Link between a thin steel shaft and a toy quadcopter's rotor. Owners change broken rotors often; the shaft must stay put meanwhile.

- Datum: the top face of the upper shaft bush (bronze, 4 mm across), on the shaft's axis. At rest the part stands on it.
- Shaft: its tip ends at z 4.7. It is 1.3 mm across, with knurl crests up to 1.45 mm.
- Rotor hub: a 3.1 mm round socket from z 0.3 to 11.7. Above z 8.7 it has a flat, 1.05 mm from the axis.
- Cross screw: 1.4 x 5 mm, through the hub at z 6.4, parallel to the flat.
- Load: 12 mN m when the motor is blocked, 0.36 N of lift.
- Speed: up to 5,100 rpm.
- Supply: 400,000 a year.

A rotor pressed straight on the shaft would loosen its grip each time it was changed. This part stays on the shaft, and the rotor comes off with one screw.

Acetal slides well on the bronze bush that it stands on at rest. The mould parts along the axis and a pin forms the bore, so the outside is truly round.

The body is 3 mm across, for 0.1 mm of play in the hub, and 11.5 mm long, which leaves 0.2 mm above it. The bore is 1.27 mm and 4.7 mm deep: the knurl bites in, and the shaft's end sets the height. About 0.87 mm of wall surrounds it.

The top 3 mm has a flat, 1 mm from the axis, which shares the drive with the cross screw. If it took the whole 12 mN m, its edge would see about 11 N. The screw's 1.1 mm pilot crosses at z 6.4, in solid material between bore and flat, so it weakens neither. A 0.3 mm chamfer leads into the hub.

The part in FreeCAD (millimetres):

```python
"""Rotor adapter."""

import math

import FreeCAD as App
import Part
from FreeCAD import Vector

LEAD_IN = 0.3
SHAFT_Z = 13.8
SHAFT_L = 31.3
SHAFT_TIP_D = 1.3  # before it is knurled; the crests rise to 1.45 at most, and pass the bushes
KNURL_BITE = 0.03  # on the plain wire
ADAPTER_D, ADAPTER_L = 3, 11.5
ADAPTER_FLAT, ADAPTER_FLAT_L = 1, 3  # from the axis, and down from the top
ROTOR_SCREW = (1.4, 5)
PILOT = {1.4: 1.1, 1.7: 1.3}
CROSS_SCREW_Z = 46.8
TOWER_Z = 40.4
ADAPTER_BORE_L = SHAFT_Z + SHAFT_L - TOWER_Z

adapter = Part.makeCylinder(ADAPTER_D / 2, ADAPTER_L)
top_edges = [e for e in adapter.Edges if e.CenterOfMass.z > ADAPTER_L - 0.01]
adapter = adapter.makeChamfer(LEAD_IN, top_edges)

flat = Part.makeBox(
    ADAPTER_D, ADAPTER_D, ADAPTER_FLAT_L,
    Vector(ADAPTER_FLAT, -ADAPTER_D / 2, ADAPTER_L - ADAPTER_FLAT_L),
)
adapter = adapter.cut(flat)

bore = Part.makeCylinder((SHAFT_TIP_D - KNURL_BITE) / 2, ADAPTER_BORE_L)
sink_r = SHAFT_TIP_D / 2 + 0.1
countersink = Part.makeCone(sink_r, 0, sink_r / math.tan(math.radians(60 / 2)))
adapter = adapter.cut(bore).cut(countersink)

cross_hole = Part.makeCylinder(
    PILOT[ROTOR_SCREW[0]] / 2, 2 * ADAPTER_D,
    Vector(0, -ADAPTER_D, CROSS_SCREW_Z - TOWER_Z), Vector(0, 1, 0),
)
adapter = adapter.cut(cross_hole)

result = adapter.removeSplitter()
Part.show(result)
```
